We need a cover for the outer corner of a table half, where two welded steel rails meet under the board. Take the board's corner, on its underside, as datum. Both rails are 15 mm wide and hang 30 mm down, with their outer faces 6 mm in from the edges. They run on inward, so the cover must let them out on two sides.

The board is 12 mm MDF; keep at least 3 mm of it above any fixing. The heads of the rails' own screws begin 56 mm from the corner, below the rails.

The cover hides the weld and the open tube end, and takes knocks from knees and door frames. It carries nothing else. The rooms are dry. Each table has four, so 80,000 a year.

Knocks and a hidden weld ask for a tough closed box, so I mould it in black PP. It is 39 mm square with 2.5 mm walls, open towards the board, and its 3 mm floor passes under the rails. The outer walls stand up to 2.5 mm outside the board's edges, so a door frame meets the cover before the board. Two windows 15.2 mm wide let the rails out.

One screw holds it. Its well is centred 29 mm from both edges; with an outside radius of 7 mm it clears the rails' inner faces, 21 mm in, by 1 mm. The well is 10 mm wide at its mouth, so an 8 mm screw head goes up to a 4.5 mm seat beside the board. A 13 mm screw then bites 8.5 mm and leaves 3.5 mm of MDF above it. Walls and well are drafted; a pin from below forms the well.

CAD program (FreeCAD, mm):

```python
"""Corner. Origin: under the board's corner, level with the rails' underside. It covers the weld; both rails pass through its windows."""

import math

import FreeCAD as App
import Part
from FreeCAD import Vector

PLAY, DRAFT, WALL = 0.2, 1, 2.5  # what a window has over the rail's width; draft in degrees; wall
M4_HOLE = 4.5
RAIL_W = 15
RAIL_H = 30
RAIL_INSET = 6  # from the board's edge to a rail's face
CORNER_W, CORNER_FLOOR = 39, 3
WELL_IN, WELL_D, WELL_WALL, WELL_FLOOR = 29, 10, 2, 4.5
RAIL_IN = RAIL_INSET + RAIL_W / 2

middle = WALL - CORNER_W / 2  # in x and in y


def rounded_square(size, radius, z):
    half = size / 2 - radius
    arcs = [
        Part.makeCircle(
            radius, Vector(middle + sx * half, middle + sy * half, z), Vector(0, 0, 1), start, start + 90
        )
        for sx, sy, start in ((1, 1, 0), (-1, 1, 90), (-1, -1, 180), (1, -1, 270))
    ]
    edges = []
    for arc, following in zip(arcs, arcs[1:] + arcs[:1]):
        side = Part.makeLine(arc.valueAt(arc.LastParameter), following.valueAt(following.FirstParameter))
        edges += [arc, side]
    return Part.Wire(edges)


def drafted_square(size, radius, height, draft):
    """Rounded square from z = 0 to height; a positive draft narrows it."""
    inset = abs(height) * math.tan(math.radians(draft))
    return Part.makeLoft(
        [rounded_square(size, radius, 0), rounded_square(size - 2 * inset, radius - inset, height)],
        True,
        True,
    )


def rectangle(x, y, width, depth, z):
    w, d = width / 2, depth / 2
    return Part.makePolygon(
        [
            Vector(x - w, y - d, z),
            Vector(x + w, y - d, z),
            Vector(x + w, y + d, z),
            Vector(x - w, y + d, z),
            Vector(x - w, y - d, z),
        ]
    )


corner = (
    drafted_square(CORNER_W, WALL, RAIL_H, DRAFT / 2)
    .fuse(drafted_square(CORNER_W, WALL, -CORNER_FLOOR, DRAFT))
    .cut(drafted_square(CORNER_W - 2 * WALL, 1, RAIL_H, -DRAFT / 2))
)

spread = 2 * RAIL_H * math.tan(math.radians(DRAFT / 2))  # what a window gains in width up to its top
for x, y, width, depth in (
    (-RAIL_IN, WALL - CORNER_W, RAIL_W + PLAY, 4 * WALL),
    (WALL - CORNER_W, -RAIL_IN, 4 * WALL, RAIL_W + PLAY),
):
    window = Part.makeLoft(
        [rectangle(x, y, width, depth, 0), rectangle(x, y, width + spread, depth + spread, RAIL_H)],
        True,
        True,
    )
    corner = corner.cut(window)

# screw well
well = Part.makeCone(
    WELL_D / 2 + WELL_WALL, WELL_D / 2 + WELL_WALL - 0.5, RAIL_H, Vector(-WELL_IN, -WELL_IN, 0)
)
bore = Part.makeCone(
    WELL_D / 2,
    WELL_D / 2 - 0.5,
    RAIL_H + CORNER_FLOOR - WELL_FLOOR,
    Vector(-WELL_IN, -WELL_IN, -CORNER_FLOOR),
)
screw_hole = Part.makeCylinder(M4_HOLE / 2, RAIL_H, Vector(-WELL_IN, -WELL_IN, 0))
corner = corner.fuse(well).cut(bore).cut(screw_hole)

result = corner.removeSplitter()
Part.show(result)
```
